- Directions are for the stack stood on end, as for assembly. From the datum, an M5 screw on a resistor element, this conductor takes 6.8 A to an M5 stud on a terminal strip.
- The stud is parallel to the screw. Its clamped face is 60.3 mm to the right, 13 mm further back and 5 mm lower.
- The strip stands in the way, from 48 to 53 mm to the right. Its front edge is 3 mm behind the screw's axis. The stud's clamped face is on the far side.
- An earthed plane lies 15 mm in front of the screw's axis: keep 8 mm of air.
- Another bare conductor of 2.2 mm runs 20 mm below the datum; keep 6 mm from it.
- The screw also holds wire at up to 315 °C.
- One per bank, 2,000 banks a year.

The straight way to the stud is blocked by the strip, so the lead goes round its front edge. It leaves the screw forward and down, runs to the right 3.5 mm in front of the screw's axis, then turns back to the stud. That passes the strip with 5.4 mm to spare.

The run lies 10 mm below the datum, which leaves 7.8 mm between its face and the conductor below. The point nearest to earth is the first eye: it reaches 5.3 mm forward, so 9.7 mm of air remains.

The wire is bare soft copper, 2.2 mm thick, because insulation would not survive at the hot end. The current density is 6.8/3.8 = 1.8 A/mm². A wire former bends it complete, with two 3 mm bends and straight pieces between them and the eyes. Both eyes have a 5.3 mm bore and are closed by a second bend, so the washers bear nearly all round.

The model, in OpenSCAD:

```openscad
// Lead 1.

$fn = 96;

ROD_X = 130;
TOP_PLATE = 483;
SLEEVE_D = 16;
BORE = SLEEVE_D + 1;                    // of what sits on the sleeve
SADDLES = 4;
SADDLE_PITCH = 54;
GROOVES = 15;
GROOVE_PITCH = 3.2;
THICK_D = 1.6;
RIGHT_GROOVE = 55;
SCREW_Y = -65;                          // at each terminal a turn is drawn out into an eye
SCREW_Z = -8;
STRIP_T = 5;
STUD_Y = -52;
STUD_Z = 470;
BRACKET_T = 3;
TAG_T = 0.5;
COPPER_D = 2.2;
COPPER_R = 3;
RUN_Y = -68.5;                          // the runs lie 10 mm inside the mounting plane, and 9 clear of the windings
EYE_BORE = 5.3;                         // an eye is a U, closed by a second bend
EYE_PLAY = 0.7;
EYE_TIP = 1.5;
LEAD_Z = 465;
M5_THIN_NUT = [5, 8, 2.5];
M5_WASHER = [5.3, 10, 1];
M5_SPRING = [5.1, 9.2, 1.2];
SADDLE_X = [for (i = [0 : SADDLES - 1]) (i - (SADDLES - 1) / 2) * SADDLE_PITCH];
GROOVE_X = [for (x = SADDLE_X, i = [0 : GROOVES - 1]) x + (i - (GROOVES - 1) / 2) * GROOVE_PITCH];
STRIP_X = ROD_X + BORE / 2 + BRACKET_T;
STUD_EYE_X = STRIP_X + STRIP_T + TAG_T + 2 * M5_WASHER[2] + M5_SPRING[2] + M5_THIN_NUT[2] + COPPER_D / 2;

function unit(v) = v / norm(v);

// A bend at the corner here, as [point, direction] pairs.
function bend(before, here, after, r) =
    let (way_in = unit(here - before),
         way_out = unit(after - here),
         turn = acos(way_in * way_out),
         start = here - way_in * r * tan(turn / 2),
         inward = unit(way_out - way_in * cos(turn)),
         steps = ceil($fn * turn / 360))
    [for (i = [0 : steps])
        let (a = turn * i / steps)
        [start + r * (sin(a) * way_in + (1 - cos(a)) * inward),
         cos(a) * way_in + sin(a) * inward]];

// The centre line of a formed wire, from its corners [point, bend radius].
function wire_path(corners) =
    let (last = len(corners) - 1,
         p = [for (c = corners) c[0]],
         stations = concat(
             [[p[0], unit(p[1] - p[0])]],
             [for (i = [1 : last - 1]) each bend(p[i - 1], p[i], p[i + 1], corners[i][1])],
             [[p[last], unit(p[last] - p[last - 1])]]))
    [for (i = [0 : len(stations) - 1])
        if (i == 0 || norm(stations[i][0] - stations[max(i - 1, 0)][0]) > 0.001) stations[i]];

// A copper eye round a screw that lies along x, for a wire that comes from the corner last.
function eye_corners(screw, last) =
    let (r = (EYE_BORE + COPPER_D) / 2,
         way = screw - last,
         a = atan2(way[2], way[1]) - asin(r / norm(way)),
         ahead = [0, cos(a), sin(a)],
         aside = [0, -sin(a), cos(a)])
    [for (k = [[r, -r], [r, r], [-r - EYE_PLAY, r], [-r - EYE_PLAY, -EYE_TIP]])
        [screw + ahead * k[0] + aside * k[1], r]];

// Copper that leaves one eye forward, runs along the front and turns back to the other; its origin is the first eye.
function run_corners(start, end, height) =
    let (bends = [for (x = [0, end[0] - start[0]]) [x, RUN_Y - start[1], height - start[2]]],
         first = eye_corners([0, 0, 0], bends[0]))
    concat([for (i = [3 : -1 : 0]) first[i]],
           [for (b = bends) [b, COPPER_R]],
           eye_corners(end - start, bends[1]));

// The part of u that lies square to the direction t.
function square_to(u, t) = unit(u - (u * t) * t);

// Round wire along a path that starts square to x.
module wire(path, d) {
    n = len(path);
    m = $fn;
    across = [for (i = 0, u = [1, 0, 0]; i < n;
                   i = i + 1, u = i < n ? square_to(u, path[i][1]) : u) u];
    points = [for (i = [0 : n - 1])
        let (u = across[i], v = cross(path[i][1], u))
        for (j = [0 : m - 1])
            path[i][0] + d / 2 * (cos(360 * j / m) * u + sin(360 * j / m) * v)];
    sides = [for (i = [0 : n - 2], j = [0 : m - 1])
        let (k = (j + 1) % m,
             a = i * m + j, b = i * m + k,
             c = (i + 1) * m + k, e = (i + 1) * m + j)
        each [[a, e, c], [a, c, b]]];
    ends = [[for (j = [0 : m - 1]) j],
            [for (j = [m - 1 : -1 : 0]) (n - 1) * m + j]];
    polyhedron(points = points, faces = concat(sides, ends), convexity = 6);
}

// The first copper eye at the terminal; a washer lies between it and the winding's eye.
start = [GROOVE_X[RIGHT_GROOVE] + (THICK_D - COPPER_D) / 2 + M5_WASHER[2] + COPPER_D,
         SCREW_Y, TOP_PLATE + SCREW_Z];
stud = [STUD_EYE_X, STUD_Y, STUD_Z];

wire(wire_path(run_corners(start, stud, LEAD_Z)), COPPER_D);
```
